We need the upper half of an analytical balance's base, which carries a glass draft shield and stops the pan when someone leans on it with 50 N. From the pan's axis at bench level (x, y back, z up, mm), it meets the lower half's 230 x 274 rim and cell partition at z = 45.5, with M4 screws at (±80, -72) and (±80, 100), and the rear wall at z = 90, with M4 screws at (±72, 112). A hand-lifted steel floor plate, 177 x 171 x 2, lies at z = 89, a 10 mm pan seat rises on the axis under a 24 mm hub that must land at z = 94, 3 mm doors slide at x = ±90.5 to ±93.5 with edges at z = 85.8, and a 3 mm front pane stands at z = 85, y = -91 to -88; 3,000 a year, ethanol-wiped.

Shield, floor plate and pan stop all take their places from this piece, so I die-cast it in aluminium A380 with walls near 3 mm, then tap the screw holes and powder-coat it.

A collar round the pan seat catches the hub. It is 19 mm across with a 14 mm bore, which leaves 2 mm round the seat. Its top has π/4 x (19² - 14²) = 130 mm², so 50 N presses with 0.4 MPa. It stands 94 - 91 = 3 mm above the floor plate and keeps spills out of the cell.

The plate lies on four 8 mm pads, left bare to earth it. Two scoops let fingers under its edges.

The door grooves are 4 mm wide at the floor and open upward with the draft. They only guide: the glass clears the floor by 0.8 mm. Their outer wall stands at just two short guides, so the rest can be wiped out sideways. Beside the plinth the shoulders fall 15 degrees, and liquid runs off.

CAD program (build123d, mm):

```python
"""Upper housing."""

from functools import cache
from math import radians, tan
from build123d import *

SIDES = (-1, 1)
CUT = Mode.SUBTRACT


def pairs(x, *ys):
    return [(s * x, y) for y in ys for s in SIDES]


WALL = 3
DRAFT = 2
LEAN = 7
SEAM = 45.5
TOP = 76
GROOVE = 85
DECK = 89
PLINTH = 90
HALF, WAIST, WAIST_Y, SIDE_L, FRONT, BACK = 115, 109, 12, 218, -124, 150
PLINTH_HALF = 100
FALL = 15
TOWERS = pairs(80, -72, 100)
BOSS_TAPPED = 10
BULKHEAD_Y = 89
BULKHEAD = [(33.5, FRONT - 10), (33.5, -102), TOWERS[1], (54, -35), (54, BULKHEAD_Y)]
GLASS = 3
DOOR_X = 90.5
PANE_Y = -91
WALL_SCREWS = pairs(72, 112)
FLOOR_W, FLOOR_L, FLOOR_T = 177, 171, 2
FLOOR = DECK + FLOOR_T
FLOOR_PADS, SCOOPS, COLLAR_D, COLLAR_Z = pairs(60, -60, 60), pairs(86, 40), 19, FLOOR + 3
SEAT_D = 10


def posts(points, d, z0, z1, draft=0, mode=Mode.ADD, on=Plane.XY):
    """Bosses or holes, d across at z0, that widen by their draft toward z1."""
    h = abs(z1 - z0)
    with Locations(*[on.location * Pos(*p, (z0 + z1) / 2) * Rot(180 * (z1 < z0), 0, 0) for p in points]):
        if draft:
            Cone(d / 2, d / 2 + h * tan(radians(draft)), h, mode=mode)
        else:
            Cylinder(d / 2, h, mode=mode)


def holes(points, d, z0, z1, draft=0, on=Plane.XY):
    posts(points, d, z0, z1, draft, CUT, on)


def tapered(plan, z0, z1, draft, inset=0, edge=0):
    """The outline plan(inset) at z0, leaning in by its draft toward z1, where its edge may be rounded."""
    with BuildPart() as body:
        loft([Pos(0, 0, z0) * plan(inset), Pos(0, 0, z1) * plan(inset + abs(z1 - z0) * tan(radians(draft)))], ruled=True)
        if edge:
            fillet(body.edges().group_by(Axis.Z, reverse=z1 > z0)[0], edge)
    return body.part


def oblong(w, l, r=0, at=(0, 0)):
    def plan(inset):
        with BuildSketch() as sketch, Locations(at):
            Rectangle(w - 2 * inset, l - 2 * inset)
            if r:
                fillet(sketch.vertices(), max(r - inset, 1))
        return sketch.sketch
    return plan


def outline(points):
    def plan(inset):
        with BuildSketch() as sketch:
            Polygon(*points, align=None)
            if inset:
                offset(amount=-inset, kind=Kind.INTERSECTION)
        return sketch.sketch
    return plan


def both(points):
    return points + [(-x, y) for x, y in reversed(points)]


def base_plan(inset):
    fore, aft = (HALF, WAIST_Y - SIDE_L / 2), (HALF, WAIST_Y + SIDE_L / 2)
    with BuildSketch() as plan:
        Polygon(*both([(100, FRONT), fore, aft, (100, 142), (78, BACK)]), align=None)
        sag = HALF - WAIST
        radius = SIDE_L ** 2 / (8 * sag) + sag / 2
        if inset:
            offset(amount=-inset, kind=Kind.INTERSECTION)
        for s in SIDES:
            with Locations((s * (WAIST + radius - 0.1), WAIST_Y)):
                add(Circle(radius + inset, mode=Mode.PRIVATE).face().located(Rot(0, 0, 90)), mode=CUT)
        fillet(plan.vertices(), 4)
    return plan.sketch


def bulkhead(z):
    """Shuts the cell off from the electronics and the room; its halves meet at the seam"""
    with BuildPart() as wall:
        add(tapered(outline(both(BULKHEAD)), SEAM, z, -1.3, -1))
        add(tapered(outline(both(BULKHEAD)), SEAM, z, 1.3, 1), mode=CUT)
    return wall.part


def upper_body(wall, edge):
    """Its shoulders fall away beside the plinth."""
    with BuildPart() as body:
        add(tapered(base_plan, SEAM, TOP - wall, LEAN, wall, edge))
        for s in SIDES:
            split(bisect_by=Plane((s * (PLINTH_HALF + 0.5), 0, TOP - wall), z_dir=(s * tan(radians(FALL)), 0, 1)), keep=Keep.BOTTOM)
    return body.part


@cache
def upper_casting():
    plinth = oblong(2 * PLINTH_HALF, 236, 3, (0, 20))
    with BuildPart() as housing:
        add(upper_body(0, 1))
        add(tapered(plinth, TOP, PLINTH, 12, edge=0.6))
        with BuildPart(mode=CUT):
            add(upper_body(WALL, 1.5))
            add(tapered(plinth, TOP - WALL, GROOVE - WALL, 12, WALL - 0.5, 0.8))
            add(tapered(oblong(174, 216, 3, (0, 23)), GROOVE - WALL, DECK - WALL, 5, edge=1.5))
            add([bulkhead(DECK), *[tapered(oblong(22, 36, 7, p), GROOVE - WALL, DECK, -10) for p in SCOOPS]], mode=CUT)
        add(tapered(oblong(FLOOR_W + 0.6, FLOOR_L + 0.6, 2), DECK - 0.3, PLINTH + 1, -5), mode=CUT)
        add([tapered(oblong(14, 30, 4, p), GROOVE, PLINTH + 1, -10) for p in SCOOPS], mode=CUT)  # fingers get under the floor plate, and spills out
        posts(FLOOR_PADS, 8, DECK, DECK - 1, 10)  # left bare, they earth the floor plate
        posts([(0, 0)], COLLAR_D, COLLAR_Z, DECK - 1, 3)  # keeps spills from the cell
        add(tapered(oblong(2 * DOOR_X + 2, GLASS + 0.4, at=(0, PANE_Y + GLASS / 2)), GROOVE, PLINTH + 1, -3), mode=CUT)
        for s in SIDES:
            add(tapered(oblong(GLASS + 1, 240, at=(s * (DOOR_X + GLASS / 2), PANE_Y + 119.8)), GROOVE, PLINTH + 1, -3), mode=CUT)
            with BuildSketch(Plane.YZ.offset(s * (DOOR_X + 1))):  # the groove's outer wall stands only at two guides
                with Locations((4, GROOVE), (187, GROOVE)):
                    Trapezoid(172, 6, 45, rotation=180, align=(Align.CENTER, Align.MAX))
            extrude(amount=s * 12, mode=CUT)
        posts(TOWERS, 7.5, SEAM, DECK - 1, 1)
        holes(TOWERS, 3, SEAM, SEAM + 7, -DRAFT)
        posts(WALL_SCREWS, 8, PLINTH - 8, DECK - 1, 3)
        holes([(0, 0)], SEAT_D + 4, COLLAR_Z, DECK - WALL, 3)
    return housing.part


with BuildPart() as housing:
    add(upper_casting())
    holes(TOWERS, 4, SEAM, SEAM + BOSS_TAPPED)
    holes(WALL_SCREWS, 4, TOP, PLINTH)

result = housing.part
```
